Design the corner foot that joins a drone's leg to its skid and takes the wear of landing on concrete and gravel. The datum is the point where the two tubes' axes meet, 12 mm above the ground: the skid, a 16 mm tube, lies along +y and starts 11 mm from the datum, while the leg, also 16 mm, with a 1 mm wall, leans 23 degrees from upright toward −x and ends 4 mm below the datum along its own axis. The whole weight of the aircraft, 88 N, may come down on one foot, and 60 of this hand are needed a year.

Two tubes meet here at an awkward angle, so the foot is printed in PA12 powder, where a leaning bore costs no more than a straight one. Both bores are 16.3 mm, for a bonded joint, with lead-ins at their mouths. They grip 22 mm of the leg and 16 mm of the skid.

The leg's bore ends in a closed floor, so landing loads press the tube's end on solid nylon and don't shear the glue. On the tube's 47 mm² ring, 88 N is under 2 MPa. At least 5 mm of material lies below that bore, but not all of it may wear away: the skid's bore is lower, and opens once 3.85 mm is gone. The skid's bore starts 11 mm out, which leaves a 2.8 mm web between the two. The base is a 25 × 24 mm block with rounded edges, and the skid's sleeve stays 1 mm off the ground, so the block wears first.

CAD program (build123d, mm):

```python
"""Foot A. Front left and rear right. The origin is on the ground, 12 mm straight below the point where the tubes' axes meet."""

from build123d import *

BOND = 0.3  # play on diameter in a printed socket: more than the printer's 0.25
LEAD_IN = 0.5
SKID_Z = 12
LEAN = 23
LEG_D = 16
LEG_BELOW = 4
SOCKET_D = 21
FOOT_SIZE, FOOT_GRIP, SKID_GAP, SKID_GRIP = (25, 24, 26), 22, 11, 16
UP = (Align.CENTER, Align.CENTER, Align.MIN)
DOWN = (Align.CENTER, Align.CENTER, Align.MAX)


def facing(point, way):
    """A place whose z axis points that way."""
    return Plane(point, z_dir=way).location


LEG = Pos(0, 0, SKID_Z) * Rot(0, -LEAN, 0) * Pos(0, 0, -LEG_BELOW)  # a leg's lower end, seen from its foot


def blind(places, d, depth, lead=0):
    """Flat holes that go in against each place's z, with a lead-in at the mouth."""
    with Locations(*places):
        Cylinder(d / 2, depth, align=DOWN, mode=Mode.SUBTRACT)
        if lead:
            Cone(d / 2, d / 2 + lead, lead, align=DOWN, mode=Mode.SUBTRACT)


def boss(places, d, height):
    """Round bosses that end at each place."""
    with Locations(*places):
        Cylinder(d / 2, height, align=DOWN)


mouth = facing((0, SKID_GAP + SKID_GRIP, SKID_Z), (0, 1, 0))
with BuildPart() as foot:
    Box(*FOOT_SIZE, align=UP)
    chamfer(foot.edges().filter_by(Axis.Y).group_by(Axis.Z)[-1].sort_by(Axis.X)[-1], 5)
    fillet(foot.edges(), 2)
    boss([mouth], SOCKET_D + 1, SKID_GRIP + 2)
    boss([LEG * Pos(0, 0, FOOT_GRIP)], SOCKET_D, FOOT_GRIP - 6)
    blind([mouth], LEG_D + BOND, SKID_GRIP, LEAD_IN)
    blind([LEG * Pos(0, 0, FOOT_GRIP + 10)], LEG_D + BOND, FOOT_GRIP + 10)
    blind([LEG * Pos(0, 0, FOOT_GRIP)], LEG_D + BOND, 1, LEAD_IN)

result = foot.part
```
